This is the body of a dry housing for electronics at 300 m in the sea, 3.0 MPa outside. Each end takes a flange, and the two flange shoulders stand 320 mm apart. From its shoulder a flange enters with 105.9 mm diameter for 7 mm, then 103.9 mm to a depth of 24 mm; two greased O-rings, 105.3 mm across before they are squeezed, lie 12.5 and 19 mm deep. A 2 mm nylon cord, pushed in from outside and lying half in the flange 4 mm from the shoulder, locks each joint. For service the housing is drawn lengthwise over a tray 101 mm across and out of two lined saddles made for 114.3 mm. We build 50 a year.

Saddles for 114.3 mm and a 101 mm tray suit 4 inch schedule 40 pipe: 6.02 mm wall and a 102.3 mm bore. Using 6061-T6 pipe leaves only the ends to turn.

Each end is bored to 104 mm for 26 mm as the seal surface. The first 7.5 mm is opened to 106 mm, so the O-rings pass the cord's groove and slot without touching them. A 20° cone then squeezes them gently. The cord enters by a slot 24 × 3 mm through the wall.

The thinnest wall under pressure is 5.15 mm, just behind the flange, at 35 MPa hoop stress against about 275 MPa yield. A long pipe of the full 6.02 mm wall buckles near 26 MPa, far above 3. The cord's groove leaves only 3.1 mm, but it lies outside the seals, with water on both sides. The outside stays plain so that the tube slides, and it is hard anodised against salt.

The model, in CadQuery:

```python
"""Electronics tube."""

import math
import cadquery as cq

od, wall, length, seal = 114.3, 6.02, 320, 104
SEAL_BORE_L = 26
RELIEF, RELIEF_L, LEAD_IN = 1, 7.5, 20  # the O-rings stand 0.65 proud, so they pass the cord's groove and slot untouched
CORD_AT = 4
CORD_GROOVE = (2.2, 1.05)
CORD_SLOT = (24, 3)


def lead_in_length():
    return RELIEF / math.tan(math.radians(LEAD_IN))


def tube_mouth():
    """Relief, lead-in and seal bore, from the tube's end inward."""
    r = seal / 2
    return [(r + RELIEF + 0.4, 0), (r + RELIEF, -1), (r + RELIEF, -RELIEF_L), (r, -RELIEF_L - lead_in_length()), (r, -SEAL_BORE_L),
            (od / 2 - wall, -SEAL_BORE_L - 1)]


mouth = tube_mouth()
inside = mouth + [(r, -length - z) for r, z in reversed(mouth)]
part = (
    cq.Workplane("XZ")
    .polyline([(od / 2, 0), (od / 2, -length), *reversed(inside)])
    .close()
    .revolve(360, (0, 0, 0), (0, 1, 0))
)
for z in (-CORD_AT, CORD_AT - length):
    groove = (
        cq.Workplane("XY", origin=(0, 0, z - CORD_GROOVE[0] / 2))
        .circle(seal / 2 + RELIEF + CORD_GROOVE[1])
        .extrude(CORD_GROOVE[0])
    )
    slot = cq.Workplane("XZ", origin=(0, 0, z)).slot2D(*CORD_SLOT).extrude(od)
    part = part.cut(groove).cut(slot)

result = part
```
